This shell covers what remains of a child's left palm and carries the digits of a wrist-driven hand. Datum: middle of the knuckle axis; x to the wrist, y to the thumb, z up.

- Four finger links: 6 mm tongues, 6.5 mm hub radius with a heel that reaches 8 mm, at y = ±10.5 and ±31.5 on one 5 mm pin. Open, they stop 10° below straight.
- Thumb link: 6 mm tongue, 6.5 mm hub radius with a heel that reaches 9.6 mm and is its opening stop, on a 5 mm pin at (56.5, 56, 6.5), axis along (0.80, −0.37, −0.47).
- Forearm cuff: 5 mm pins at x = 88, z = 0; arms 65.6 mm across outside, plus 1 mm washers.
- Limb: 58 mm wide in 4.5 mm of strap and lining; a 5 mm pad meets it at x = 19.
- Strap: held by two 5 mm posts, square to the inside of the shell's shoulders at (48.8, ±24.8, 25.9), with 10 mm washers outside.
- Five 1 mm cords leave toward (101, 0, 28.6), 4.8 mm apart. Five 1.5 mm elastics end here.
- Loads: 100 N on one cord; 30 N up on a fingertip, 54 mm from the knuckle axis.
- 50 a year, each scaled.

Every palm has another scale, so a mould is out. It is printed in ABS, rim down, and its pivot bores are drilled afterwards.

- The limb pushes on the socket's end wall, which stays unbroken and at least 3 mm thick behind the pockets in the knuckle block.
- Each finger tongue has a 6.4 mm slot under a bridge 9.6 mm wide. The bridge's front is the opening stop. A knock gives 30 × 54 = 1,620 N mm there, so the face leans 15° to press the link's lug down rather than peel it.
- The fingers' tendons climb a 12 mm radius behind the knuckles, lie in grooves 3.8 mm deep and dive through tunnels with 7 mm bends, since a tight bend would press the cord harder into the plastic.
- The fingers' elastics pass over rounded saddles to holes between the knuckles. Their knots sit in pockets open only at the rim.
- Wrist ears stand 68 mm apart inside, which leaves 0.2 mm a side beyond the washers.
- A forked lug holds the thumb, with a 5.1 mm bore for little side play.

The part in build123d (millimetres):

```python
"""Palm. The origin lies on the rim, 7 mm below the middle of the knuckle axis; x, y and z point as in the brief."""

from functools import cache
from math import copysign, cos, exp, radians, sin, tan
from build123d import *

FINGER_PITCH = 21
FINGER_Y = [(k - 1.5) * FINGER_PITCH for k in range(4)]
AXIS_Z, WRIST_X = 7, 88
THUMB_PIVOT, THUMB_SKEW, THUMB_ROLL = (56.5, 56, 13.5), 115, 28
THUMB_SEAT = Pos(THUMB_PIVOT) * Rot(Z=-THUMB_SKEW) * Rot(X=-THUMB_ROLL)
PIVOT_BORE = 5.3
DIGIT_BORE = 5.1  # the thumb's, close, so that it doesn't give way sideways in the pinch
SPOT_D = 10.4
CHEESE_D = 7
KNUCKLE_POST = 75
LEAD_IN = 0.4
PASSAGE_D = 2.2
CORD_GROOVE_W = 2.4  # the cords' open ways on the thumb's lug
TURN_R = 3.5
SWEEP_R = 7
DIGIT_W = 15
SLOT_W = 6.4
SLOT_R = 7.9
ROOT_R = 6.5
NOSE_R = 7
SWING_GAP = 0.5
STOP_LEAN = 15
HEEL_REACH, HEEL_Z = 9.5, -1.5  # the heel is the thumb's opening stop
SKIN_ROWS = [  # x, half width, height, fullness, dip between the knuckle humps
    (-9, 37.5, 12, 7, 0), (0, 39.8, 15.5, 6.5, 0), (6, 40.3, 20.5, 5.8, 1.2), (12, 40.7, 26.5, 5.2, 3), (20, 41, 31, 4.7, 1.8),
    (31, 41, 35, 4.1, 0.5), (45, 40.2, 41, 3.5, 0), (59, 39.1, 46, 3.1, 0), (72, 38.4, 49.5, 2.6, 0), (85, 38.2, 50, 2.8, 0), (98, 38.2, 50, 3, 0)]
DIP_HALF = 17
STRAP_ROWS = [(22, 37.2, 25.3, 28), (60, 34, 40.6, 18)]  # x, half width, roof, half roof
ROOM_ROWS = [(14, 37, 14, 27.5), (19, 37.2, 22.7, 27.8), *STRAP_ROWS, (73, 34, 41.5, 15), (99, 34, 41.5, 15)]
ROOM_SLOPE, ROOM_R, SKIN_EDGE = 40, 8.5, 1
EAR_IN, EAR_OUT, EAR_TOP, EAR_R, EAR_BLEND = ROOM_ROWS[-1][1], 37.6, 15.5, 7, 4.5
ARCH_FOOT_X, ARCH_WAIST, ARCH_TOP = 73.5, (69.4, 35), (72.5, 55)
NOSE_SLOPE, EAR_SLOPE = 35, 30
KNUCKLE_SEATS = (-KNUCKLE_POST / 2, KNUCKLE_POST / 2)
BRIDGE_FRONT, BRIDGE_REAR, BRIDGE_W, BRIDGE_EDGE = (-4.7, 16.5), (4.3, 18.6), 9.6, 1
BRIDGE_UNDER = AXIS_Z + ROOT_R + SWING_GAP
GROOVE_DEPTH, GROOVE_END = 3.8, 58.5
INNER_GROOVE = [(7, 11, 4.8), (12, 11, 4.8), (19, 10.4, 4.6), (31, 8.2, 3.5), (45, 6.2, 3.1), (GROOVE_END, 4.3, 3)]  # x, y, width
OUTER_GROOVE = [(7, 31.6, 5.6), (12, 31, 5.2), (19, 27.6, 3.2), (31, 22.5, 3.2), (45, 17.7, 3.1), (GROOVE_END, 12.3, 3)]
VENT = [(10.7, 20.8, 6.6), (20, 18.2, 5.8), (31, 14.8, 5), (40, 13, 4), (48.5, 11.3, 3)]
RAMP = [(10, -2, 0), (10, 9, 0), (14.2, 22.6, 12), (27, 30, 0)]  # the tendons' open way up from the knuckles into the grooves
SLOT_END = 10.6
VENT_FLOOR = 16.5  # below it the socket's end wall is unbroken
VENT_LIP, CROWN_TOP = 23.5, 48.75  # these two edges end in lands two beads wide
CROWN_TURN, CROWN_EXIT, CROWN_Y = (66.8, 45.7), (71.5, 43.4), (3.6, 9.6)  # the tunnels bend down toward the forearm cuff
ANCHOR_X, ANCHOR_Y, ANCHOR_D = 6.2, (18.7, 23.8), 2.8
ELASTIC_RISE = [(-4, 12.2), (4.4, 14.8)]  # x, z of an elastic's groove in the underside of its bridge
SADDLE_FROM, SADDLE_Z, SADDLE_R = 2, 20, 2.6  # its rounded way over to the anchor hole
POCKET_X, POCKET_W, POCKET_H, END_WALL = 4.4, 10.6, 15, 3
SPARE_HOLE_X, SPARE_HOLE_FLOOR, CENTRE_HOLE_X, CENTRE_HOLE_D = 0.5, 11.5, 32.5, 5.2
WINDOW = [(20, 9, 0.5), (48, 9, 0.5), (39.5, 14.5, 0), (27, 14.5, 0)]
THUMB_WINDOW = [WINDOW[0], (35, 9, 0.5), (33, 14.5, 0), WINDOW[-1]]  # it ends in front of the lug
WINDOW_BEVEL_Y, WINDOW_BEVEL_TURN = 41.9, 3.5
CROWN_SCREW_AT, CROWN_WALL = (48.8, 24.8), 5.6
LUG_W, LUG_R, LUG_EDGE = DIGIT_W, 7.5, 2
LUG_OUTLINE = [(0, -LUG_R, 0), (28, -LUG_R, 0), (28, 12, 0), (8, 12, 3), (7.2, LUG_R, 2), (0, LUG_R, 0)]  # from the thumb's pivot
LOBE_SEAT = Pos(57.5, 44.5) * Rot(Z=-THUMB_SKEW)  # two upright lobes on the lug's root anchor the thumb's elastic
LOBE_OUTLINE = [(-2, 19, 6), (9, 8, 0), (15, 8, 0), (15, 24.5, 0), (-4, 35, 4)]
LOBE_W, LOBE_EYE = 5.4, (1.5, 28)
LOBE_WEB = [(0, 21, 0), (14, 21, 0), (14, 25, 0), (0, 25, 0)]  # the floor between them
LUG_TUNNEL = [(4, 0, -8.6), (19.5, 0, -4.4)]  # the thumb's tendon runs free under the lug, 10 to 13 mm off the pivot
LUG_FAN = [(4, -8.6), (12, -9.5), (18.6, -3.4), (15, -5.5)]  # the slot in which it swings there
ARCH_TUNNEL = [(54, 36.3, 30), (61, 29.2, 38.6), (66, 22.5, 41.4), (72, 21, 39.4)]  # it rises between the lobes, lies in a groove and dives under the crown
ARCH_SLOT_W, ARCH_SLOT_LENGTH, ARCH_SLOT_OUT = 2, 6, (0, 3, 4)  # the groove stays open until its roof is 1 mm thick


def between(a, b, share):
    return a + (b - a) * share


def across(x):
    """The plane square to the limb at x, drawn in (y, z)."""
    return Plane.YZ.offset(x)


def outline(corners, plane):
    """A polygon of corners (u, v, radius) on a plane."""
    with BuildSketch(plane) as sketch:
        Polygon(*[corner[:2] for corner in corners], align=None)
        for u, v, radius in corners:
            if radius:
                fillet(sketch.vertices().sort_by_distance((u, v, 0))[0], radius)
    return sketch.sketch


def both_sides(half):
    """Corners of the +Y side, followed by their mirror images."""
    return half + [(-y, z, radius) for y, z, radius in reversed(half) if y]


def beside(path, gap):
    """The path of corners that runs gap to the left of another."""
    ways = [(Vector(b[:2]) - Vector(a[:2])).normalized() for a, b in zip(path, path[1:])]
    corners = []
    for (u, v, radius), a, b in zip(path, ways[:1] + ways, ways + ways[-1:]):
        mitre = (a + b) * (gap / (1 + a.dot(b)))
        corners.append((u - mitre.Y, v + mitre.X, radius and radius - (gap if a.cross(b).Z > 0 else -gap)))
    return corners


def way_through(points, radius):
    with BuildLine() as way:
        if len(points) > 2:
            FilletPolyline(*points, radius=radius)
        else:
            Line(*points)
    return way.wire()


def passage(*points, d=PASSAGE_D, radius=TURN_R):
    """A cord's tunnel through points, with rounded turns."""
    with BuildPart() as tunnel:
        with BuildSketch(Plane(points[0], z_dir=Vector(points[1]) - Vector(points[0]))):
            Circle(d / 2)
        sweep(path=way_through(points, radius))
    return tunnel.part


def pivot_bore(x, z, y0, y1, d=PIVOT_BORE):
    """A running bore for a binding post, with a lead-in at both mouths."""
    r, mouth = d / 2, d / 2 + 2 * LEAD_IN
    with BuildPart() as bore:
        with BuildSketch():
            Polygon((0, y0 - LEAD_IN), (mouth, y0 - LEAD_IN), (r, y0 + LEAD_IN), (r, y1 - LEAD_IN), (mouth, y1 + LEAD_IN), (0, y1 + LEAD_IN), align=None)
        revolve(axis=Axis.Y)
    return Pos(x, 0, z) * bore.part


def stop_face():
    """Foot and top (x, z) of the face on which an open finger meets its bridge, from the knuckle."""
    x, z = BRIDGE_FRONT[0], BRIDGE_FRONT[1] - AXIS_Z - 0.2
    return (x + (z - ROOT_R) * tan(radians(STOP_LEAN)), ROOT_R), (x, z)


@cache
def palm_skin():
    """The palm's outer form: arches that grow higher and rounder toward the wrist."""
    with BuildPart() as skin:
        for x, half, height, fullness, dip in SKIN_ROWS:
            points = []
            for angle in range(0, 181, 9):
                c, s = cos(radians(angle)), sin(radians(angle))
                r = (abs(c) ** fullness + abs(s) ** fullness) ** (-1 / fullness)
                points.append((half * r * c, (height + 1) * r * s - 1 - dip * s * exp(-(half * r * c / DIP_HALF) ** 2)))
            with BuildSketch(across(x)):
                with BuildLine():
                    Spline(*points)
                    Line(points[-1], points[0])
                make_face()
        loft()
    return skin.part


def skin_z(x, y):
    return max(point.Z for point, _ in palm_skin().find_intersection_points(Axis((x, y, 0), (0, 0, 1))))


def room_arch(half, roof, half_roof):
    """The corners of the palm's inside: wall to shoulder, shoulder to roof."""
    return both_sides([(half, roof - (half - half_roof) * tan(radians(ROOM_SLOPE)), ROOM_R), (half_roof, roof, ROOM_R)])


def crown_seat(side):
    """The frame of a crown screw on the inside of the shoulder, Z outward."""
    (x0, _, z0, y0), (x1, _, z1, y1) = STRAP_ROWS
    (x, y), fall = CROWN_SCREW_AT, tan(radians(ROOM_SLOPE))
    rise = (z1 - z0 + fall * (y1 - y0)) / (x1 - x0)
    return Plane((x, side * y, z0 + rise * (x - x0) - fall * (y - y0)), z_dir=(-rise, side * fall, 1)).location


def fan_strip(rows, side, floor=-2):
    """The plan of a groove or vent through rows (x, y, width)."""
    edges = [[(x, side * y + way * width / 2) for x, y, width in rows] for way in (-1, 1)]
    with BuildSketch(Plane.XY.offset(floor)) as strip:
        with BuildLine():
            for edge in edges:
                Spline(*edge)
            for k in (0, -1):
                Line(edges[0][k], edges[1][k])
        make_face()
    return strip.sketch


def groove_point(x, y, above):
    return Vector(x, y, skin_z(x, y) - GROOVE_DEPTH + above)


def crown_tunnel(side, outer):
    """A finger's tendon from the end of its groove, under the crown and out of the arch."""
    y = (OUTER_GROOVE if outer else INNER_GROOVE)[-1][1]
    return [groove_point(GROOVE_END, side * y, PASSAGE_D / 2 + 0.2),
            *[Vector(x, side * between(y, CROWN_Y[outer], (x - GROOVE_END) / (CROWN_EXIT[0] - GROOVE_END)), z) for x, z in (CROWN_TURN, CROWN_EXIT)]]


def anchor_way(y):
    """The elastic of the finger at y: along the middle of the bridge, up behind it, and over a saddle into its anchor hole."""
    hole = copysign(ANCHOR_Y[abs(y) > FINGER_PITCH], y)
    return [*[(x, y, z) for x, z in ELASTIC_RISE], (ANCHOR_X, y + copysign(SADDLE_FROM, hole - y), SADDLE_Z),
            (ANCHOR_X, hole, SADDLE_Z), (ANCHOR_X, hole, POCKET_H)]


def thumb_anchor_way():
    """The thumb's elastic: from the hub up between the lobes, and out through the front one."""
    x, z = LOBE_EYE
    return [(THUMB_SEAT * Pos(Z=ROOT_R)).position, *[(LOBE_SEAT * Pos(x, y, z)).position for y in (0, -CORD_GROOVE_W / 2 - LOBE_W - LEAD_IN)]]


def thumb_tunnel():
    return [*[(THUMB_SEAT * Pos(point)).position for point in LUG_TUNNEL], *ARCH_TUNNEL]


@cache
def make_palm():
    """The shell over the wearer's palm, with knuckle block, thumb lug and wrist ears."""
    high = ARCH_TOP[1]
    over_ramp = outline([*RAMP, (RAMP[-1][0], high, 0), (BRIDGE_REAR[0], high, 0), (BRIDGE_REAR[0], RAMP[0][1], 0)], Plane.XY)
    with BuildPart() as floor:
        add(palm_skin().moved(Pos(Z=-GROOVE_DEPTH)))
        extrude(Plane.XZ * over_ramp, high, both=True, mode=Mode.SUBTRACT)
    with BuildPart() as grooves:
        for side in (-1, 1):
            for rows in (INNER_GROOVE, OUTER_GROOVE):
                extrude(fan_strip(rows, side), high, dir=(0, 0, 1))
        add(floor.part, mode=Mode.SUBTRACT)
    with BuildPart() as bridge:
        with BuildSketch(Plane.XZ):
            Polygon((BRIDGE_FRONT[0], AXIS_Z), (BRIDGE_REAR[0], AXIS_Z), BRIDGE_REAR, BRIDGE_FRONT, align=None)
        extrude(amount=BRIDGE_W / 2, both=True)
        fillet(bridge.faces().sort_by(Axis.Z)[-1].edges().filter_by(Plane.XZ), BRIDGE_EDGE)
    with BuildPart() as lug:
        with BuildSketch(Plane.XZ):
            add(outline(LUG_OUTLINE, Plane.XY))
            Circle(LUG_R)
        extrude(amount=LUG_W / 2, both=True)
        fillet([e for e in lug.edges() if abs(e.center().Y) > 1 and e.center().X < LUG_OUTLINE[2][0] - 1], LUG_EDGE)
    with BuildPart() as lobe:
        extrude(outline(LOBE_OUTLINE, Plane.XZ), LOBE_W / 2, both=True)
        fillet([e for e in lobe.edges().filter_by(Plane.XZ) if e.center().X < LOBE_OUTLINE[1][0]], LUG_EDGE)
    with BuildPart() as palm:
        add(palm_skin())
        # Side view: knuckle nose, rim, wrist ears and the edge of the arch
        nose = Vector(0, AXIS_Z) + Vector(0, NOSE_R).rotate(Axis.Z, NOSE_SLOPE)
        ear = Vector(WRIST_X, AXIS_Z) + Vector(0, EAR_R).rotate(Axis.Z, -EAR_SLOPE)
        with BuildSketch(Plane.XZ):
            with BuildLine():
                ThreePointArc(nose, (-NOSE_R, AXIS_Z), (0, 0))
                Line((0, 0), (WRIST_X, 0))
                ThreePointArc((WRIST_X, 0), (WRIST_X + EAR_R, AXIS_Z), ear)
                Polyline(ear, (WRIST_X - 2, EAR_TOP), (ARCH_FOOT_X, EAR_TOP))
                ThreePointArc((ARCH_FOOT_X, EAR_TOP), ARCH_WAIST, ARCH_TOP)
                Polyline(ARCH_TOP, (0, high), (0, BRIDGE_FRONT[1] - 0.5), nose)
            make_face()
        extrude(amount=high, both=True, mode=Mode.INTERSECT)
        # Side windows, the blend along the top of each ear, and the thumb's lug
        for side, window in ((-1, WINDOW), (1, THUMB_WINDOW)):
            bevel = Plane(Pos(Y=side * WINDOW_BEVEL_Y) * Rot(Z=-side * WINDOW_BEVEL_TURN) * Plane.XZ.location)
            mouth = beside([window[-1], *window, window[0]], -3)[1:-1]
            loft([outline(window, bevel.offset(8 * side)), outline(window, bevel), outline(mouth, bevel.offset(-3 * side))], ruled=True, mode=Mode.SUBTRACT)
            with BuildSketch(across(ARCH_FOOT_X)):
                with Locations((side * (EAR_IN + EAR_BLEND), EAR_TOP)):
                    Rectangle(2 * EAR_BLEND, 2 * EAR_BLEND)
                with Locations((side * EAR_IN, EAR_TOP - EAR_BLEND + 0.2)):
                    Circle(EAR_BLEND, mode=Mode.SUBTRACT)
            extrude(amount=WRIST_X + EAR_R - ARCH_FOOT_X, mode=Mode.SUBTRACT)
        add(lug.part.moved(THUMB_SEAT))
        for side in (-1, 1):
            add(lobe.part.moved(LOBE_SEAT * Pos(Y=side * (LOBE_W + CORD_GROOVE_W) / 2)))
        extrude(outline(LOBE_WEB, Plane(LOBE_SEAT * Plane.XZ.location)), CORD_GROOVE_W, both=True)
        # Room for the wearer's palm, with the rim's inner edge broken
        loft([outline([(half + 2 * SKIN_EDGE, -SKIN_EDGE, 0), (half, SKIN_EDGE, 0), *room_arch(half, *roof),
                       (-half, SKIN_EDGE, 0), (-half - 2 * SKIN_EDGE, -SKIN_EDGE, 0)], across(x))
              for x, half, *roof in ROOM_ROWS], ruled=True, mode=Mode.SUBTRACT)
        end_x, end_half, *_ = ROOM_ROWS[0]
        with BuildSketch(Plane.XZ), Locations((end_x, 0)):
            RegularPolygon(SKIN_EDGE, 4)
        extrude(amount=end_half, both=True, mode=Mode.SUBTRACT)
        # Tendon grooves and vents
        add(grooves.part, mode=Mode.SUBTRACT)
        for side in (-1, 1):
            extrude(fan_strip(VENT, side, VENT_FLOOR), high, dir=(0, 0, 1), mode=Mode.SUBTRACT)
        # Lands on the vents' front lips and on the top of the arch
        lip_x, lip_y, lip_w = VENT[0]
        with Locations(*[(lip_x, side * lip_y, VENT_LIP) for side in (-1, 1)]):
            Box(2 * SKIN_EDGE, lip_w, high, align=(Align.MAX, Align.CENTER, Align.MIN), mode=Mode.SUBTRACT)
        split(bisect_by=Plane.XY.offset(CROWN_TOP), keep=Keep.BOTTOM)
        # Four knuckles: a bridge with its stop face, the tongue's slot under it, and the tendon's way up behind it
        with Locations(*[(0, y, 0) for y in FINGER_Y]):
            add(bridge.part)
        with BuildSketch(*[Plane.XZ.offset(-y) for y in FINGER_Y]):
            Rectangle(2 * SLOT_R, 2 * BRIDGE_UNDER)
            with Locations((0, AXIS_Z)):
                Polygon((BRIDGE_FRONT[0], ROOT_R), *stop_face(), align=None)
            add(over_ramp)
            Rectangle(2 * SLOT_END, 2 * high, mode=Mode.INTERSECT)
        extrude(amount=SLOT_W / 2, both=True, mode=Mode.SUBTRACT)
        # Tendon tunnels under the crown
        for side in (-1, 1):
            for outer in (False, True):
                mouth, turn, out = crown_tunnel(side, outer)
                add(passage(between(mouth, turn, -0.08), turn, out, radius=SWEEP_R), mode=Mode.SUBTRACT)
        # Rounded ways and anchor holes of the elastics; pockets between the knuckles, open below only, lighten the block and take the knots
        for y in FINGER_Y:
            add(passage(*anchor_way(y), radius=SADDLE_R), mode=Mode.SUBTRACT)
        with Locations(*[(ANCHOR_X, side * y, 0) for side in (-1, 1) for y in ANCHOR_Y]):
            Hole(ANCHOR_D / 2)
        with Locations(*[(POCKET_X, k * FINGER_PITCH, 0) for k in (-1, 0, 1)]):
            Box(end_x - END_WALL - POCKET_X, POCKET_W, POCKET_H, align=(Align.MIN, Align.CENTER, Align.MIN), mode=Mode.SUBTRACT)
        with Locations((SPARE_HOLE_X, 0, SPARE_HOLE_FLOOR)):
            Cylinder(ANCHOR_D / 2, high, align=(Align.CENTER, Align.CENTER, Align.MIN), mode=Mode.SUBTRACT)
        with Locations((CENTRE_HOLE_X, 0, 0)):
            Hole(CENTRE_HOLE_D / 2)
        # Thumb fork, with the ledge on which the link's heel stops, and its cord ways
        thumb = Plane(THUMB_SEAT * Plane.XZ.location)
        with BuildSketch(thumb):
            with Locations((ROOT_R + SWING_GAP, 0)):
                Rectangle(2 * SLOT_R, 2 * THUMB_PIVOT[2], align=(Align.MAX, Align.CENTER))
            Polygon((0, HEEL_Z), (HEEL_REACH + 1, HEEL_Z), (HEEL_REACH + 1, HEEL_REACH / 2), (0, 1.5 * HEEL_REACH), align=None)
        extrude(amount=SLOT_W / 2, both=True, mode=Mode.SUBTRACT)
        with BuildSketch(thumb):
            Polygon(*LUG_FAN, align=None)
        extrude(amount=CORD_GROOVE_W / 2, both=True, mode=Mode.SUBTRACT)
        add(passage(*thumb_anchor_way()), mode=Mode.SUBTRACT)
        add(passage(*thumb_tunnel(), radius=SWEEP_R), mode=Mode.SUBTRACT)
        run = Vector(ARCH_TUNNEL[2]) - Vector(ARCH_TUNNEL[1])
        with BuildSketch(Plane(ARCH_TUNNEL[1], x_dir=run, z_dir=run.cross(Vector(ARCH_SLOT_OUT)).cross(run))):
            SlotCenterPoint((ARCH_SLOT_LENGTH / 2, 0), (0, 0), ARCH_SLOT_W)
        extrude(amount=CROWN_WALL, mode=Mode.SUBTRACT)
        add(pivot_bore(0, 0, -LUG_W / 2, LUG_W / 2, DIGIT_BORE).moved(THUMB_SEAT), mode=Mode.SUBTRACT)
        # Knuckle and wrist bores with their head seats
        for x, y, d in ((0, KNUCKLE_SEATS[0], CHEESE_D + 0.6), (0, KNUCKLE_SEATS[1], SPOT_D), (WRIST_X, -EAR_OUT, SPOT_D), (WRIST_X, EAR_OUT, SPOT_D)):
            with BuildSketch(Plane((x, y, AXIS_Z), z_dir=(0, y, 0))):
                Circle(d / 2)
            extrude(amount=SPOT_D, mode=Mode.SUBTRACT)
        for x, ends in ((0, KNUCKLE_SEATS), (WRIST_X, (-EAR_OUT, -EAR_IN)), (WRIST_X, (EAR_IN, EAR_OUT))):
            add(pivot_bore(x, AXIS_Z, *ends), mode=Mode.SUBTRACT)
        # Crown screws
        with Locations(*[crown_seat(side) * Pos(Z=CROWN_WALL + 3) for side in (-1, 1)]):
            CounterBoreHole(PIVOT_BORE / 2, SPOT_D / 2, 3, CROWN_WALL + 5)
    return palm.part


result = make_palm()
```
